- Closes and ventilates the electrical bay at the back of a machine; fitters remove it to reach the drives.
- Datum: centreline, bench height, rear faces of the two side columns.
- Columns: M3 threads at x ±425.4 mm, heights 452.9 and 835.9 mm. Outer skins end at ±450 mm, roof at 857 mm. Bay floor at 440 mm.
- Posts from x ±320 to ±400 mm, up to 635 mm high, end 6 mm in front of the columns' rear faces.
- An air unit below reaches 402 mm high at x = -360 mm.
- Fan: 80 mm, 64 m³/h, blowing out, centre x = 345, height 755 mm, holes 71.5 mm apart.
- Heat: about 150 W; air no more than 15 K over the room.
- Live parts behind: no finger may enter.
- One M4 earth point. 200 a year.

At full flow, 150 W warms 64 m³/h by 150/(1.2 x 1,005 x 0.0178) = 7 K. At half flow it is 14 K, still inside the limit, so the openings need only be reasonably free.

Air enters through 21 slots of 6 x 60 mm, about 7,500 mm², low in the bay and mostly away from the fan. It leaves through seven slots in a 76 mm circle, about 2,400 mm². All are 6 mm wide, too narrow for a finger.

The cover is 1.2 mm DC01, laser-cut, 897.6 mm wide and up to the roof's top at 857 mm. Four M3 screws hold it.

Its lower edge is folded 14 mm inward at 405 mm to stiffen the long span. The posts leave only 6 mm, so the fold stops at x ±310 mm. Beyond it the plain edge lies at 409.8 mm, about 8 mm above the air unit. A 4.5 mm hole takes the earth screw.

The model, in CadQuery:

```python
"""Rear cover."""

import math
import cadquery as cq


def pair(half, middle=0):
    return middle - half, middle + half


def row(count, pitch, middle=0):
    return [middle + pitch * (k - (count - 1) / 2) for k in range(count)]


CLEARANCE = {3: 3.4, 4: 4.5}
WIDTH = 900
SIDE = 48
SHEET = 1.2
INNER = WIDTH / 2 - SIDE
STRIP = SIDE - SHEET  # width of a side frame's rim
TOP_H = 31
FOOT_H = 9
PLATE_X = WIDTH / 2 - SHEET
PLATE_T = 10
PLATE_TOP = TOP_H + FOOT_H + PLATE_T
ROOF = 857
REAR_COLUMN_Z = (PLATE_TOP, ROOF - SHEET)
REAR_SCREW_Z = row(3, 383, sum(REAR_COLUMN_Z) / 2)
RIM_X = INNER + STRIP / 2
REAR_COVER_Z = 405
FAN_AT = (345, 755)
FAN_HOLES = 71.5
EARTH_HOLE = (110, 690)
UPRIGHT_X = 360
UPRIGHT = (80, 124)

FAN_SCREWS = [(x, z) for x in pair(FAN_HOLES / 2, FAN_AT[0]) for z in pair(FAN_HOLES / 2, FAN_AT[1])]

vents = (
    cq.Workplane("XZ", origin=(0, 0, 520))
    .rarray(24, 1, 21, 1)
    .rect(6, 60)
    .extrude(-SHEET)
    .edges("|Y")
    .fillet(2.5)
)

grille = cq.Workplane("XZ", origin=(FAN_AT[0], 0, FAN_AT[1]))
for z in row(7, 10):
    half = math.sqrt(38 ** 2 - (abs(z) + 3) ** 2) // 1
    grille = grille.moveTo(0, z).rect(2 * half, 6)
grille = grille.extrude(-SHEET).edges("|Y").fillet(2.5)

bottom = REAR_COVER_Z + 4 * SHEET
cover = (
    cq.Workplane("XZ")
    .moveTo(0, (bottom + ROOF) / 2)
    .rect(2 * PLATE_X, ROOF - bottom)
    .extrude(-SHEET)
    .edges("|Y")
    .fillet(2)
    .cut(vents)
    .cut(grille)
)

# The lower edge is folded forward, with an inner bend radius of SHEET
flange = (
    cq.Workplane("YZ")
    .moveTo(-14, REAR_COVER_Z)
    .lineTo(-SHEET, REAR_COVER_Z)
    .tangentArcPoint((SHEET, REAR_COVER_Z + 2 * SHEET), relative=False)
    .lineTo(SHEET, REAR_COVER_Z + 10)
    .lineTo(0, REAR_COVER_Z + 10)
    .lineTo(0, REAR_COVER_Z + 2 * SHEET)
    .tangentArcPoint((-SHEET, REAR_COVER_Z + SHEET), relative=False)
    .lineTo(-14, REAR_COVER_Z + SHEET)
    .close()
    .extrude(UPRIGHT_X - UPRIGHT[0] / 2 - 10, both=True)
)
cover = cover.union(flange)

rim_holes = (
    cq.Workplane("XZ")
    .pushPoints([(x, z) for x in pair(RIM_X) for z in REAR_SCREW_Z[1:]])
    .circle(CLEARANCE[3] / 2)
    .extrude(-SHEET)
)
fan_and_earth_holes = (
    cq.Workplane("XZ")
    .pushPoints([*FAN_SCREWS, EARTH_HOLE])
    .circle(CLEARANCE[4] / 2)
    .extrude(-SHEET)
)

result = cover.cut(rim_holes).cut(fan_and_earth_holes)
```
